Under the deck of a small cleaning machine hangs a water pump. Something has to hold it up and keep it from turning or rattling.

- Pump head: a cylinder 27 across and 27 long, lying level. Its axis is 15.5 below the deck's flat underside.
- A foam pad fills the 2 mm between head and deck. It is 3 thick when free, so it pushes the pump down.
- Pump mass: 66 g, plus a little water. It vibrates while running.
- Both ends of the pump must stay free for hoses and wires.
- Room: 33 from the deck to the box's floor, and 33 to either side of the pump's axis.
- The deck can be drilled; the pump must come out downward for service.
- On top of the deck, a circuit board on 6 mm standoffs covers the place above the pump. It can be unscrewed.
- Damp, and warm in the sun.
- Quantity: 50 a year.

The load is under 1 N plus the foam's push, so the shape follows the pump. A U cut from 10 mm ABS sheet holds the head from below and leaves both its ends free. A CNC router cuts the round seat without a mould; a laser would melt and char ABS this thick, and the fumes are poisonous.

The opening is 27.4 mm wide, 0.4 mm more than the head. Its bottom lies 29 mm below the deck, where the head's underside is, so the foam is squeezed to 2 mm and keeps the pump from turning or rattling. A 3 mm web closes the U, and the whole is 32 mm high, 1 mm clear of the floor.

The legs are 9.8 mm wide. Each takes a heat-set M3 insert in a 4 mm hole, 10 mm deep, with at least 2.8 mm of ABS beside it. Screws through the deck pull the legs up against it. Their heads lie under the circuit board, so that comes off first; undoing them then frees the saddle, so that the pump can come out downward. The outer lower corners have an 8 mm radius.

The model, in CadQuery:

```python
"""Pump saddle. The deck's underside is y = 0, y points up, and z runs along the pump."""

import math
import cadquery as cq

DRILL_POINT = 118
INSERT_D = 4
INSERT_DEPTH = 10
PUMP_HEAD_D = 27
PUMP_PAD_SQUEEZED = 2
PUMP_DROP = PUMP_PAD_SQUEEZED + PUMP_HEAD_D / 2
SADDLE_W = 47
SADDLE_H = 32
SADDLE_T = 10
SADDLE_R = 8
SADDLE_SCREW_X = 18.5
SADDLE_PLAY = 0.4


def point_length(d):
    return d / 2 / math.tan(math.radians(DRILL_POINT / 2))


def blind_hole(d, depth):
    """A drilled hole down from y = 0."""
    return (
        cq.Workplane("XY")
        .polyline([(0, 0), (0, -depth - point_length(d)), (d / 2, -depth), (d / 2, 0)])
        .close()
        .revolve(360, (0, 0), (0, 1))
    )


INSERT_HOLE = blind_hole(INSERT_D, INSERT_DEPTH)

pump_slot = (
    cq.Workplane("XY")
    .slot2D(2 * PUMP_DROP + PUMP_HEAD_D, PUMP_HEAD_D + SADDLE_PLAY, 90)
    .extrude(SADDLE_T)
)

saddle = (
    cq.Workplane("XY")
    .box(SADDLE_W, SADDLE_H, SADDLE_T, centered=(True, False, False))
    .translate((0, -SADDLE_H, 0))
    .edges("|Z and <Y")
    .fillet(SADDLE_R)
    .cut(pump_slot)
)
for side in (-1, 1):
    saddle = saddle.cut(INSERT_HOLE.translate((side * SADDLE_SCREW_X, 0, SADDLE_T / 2)))

result = saddle
```
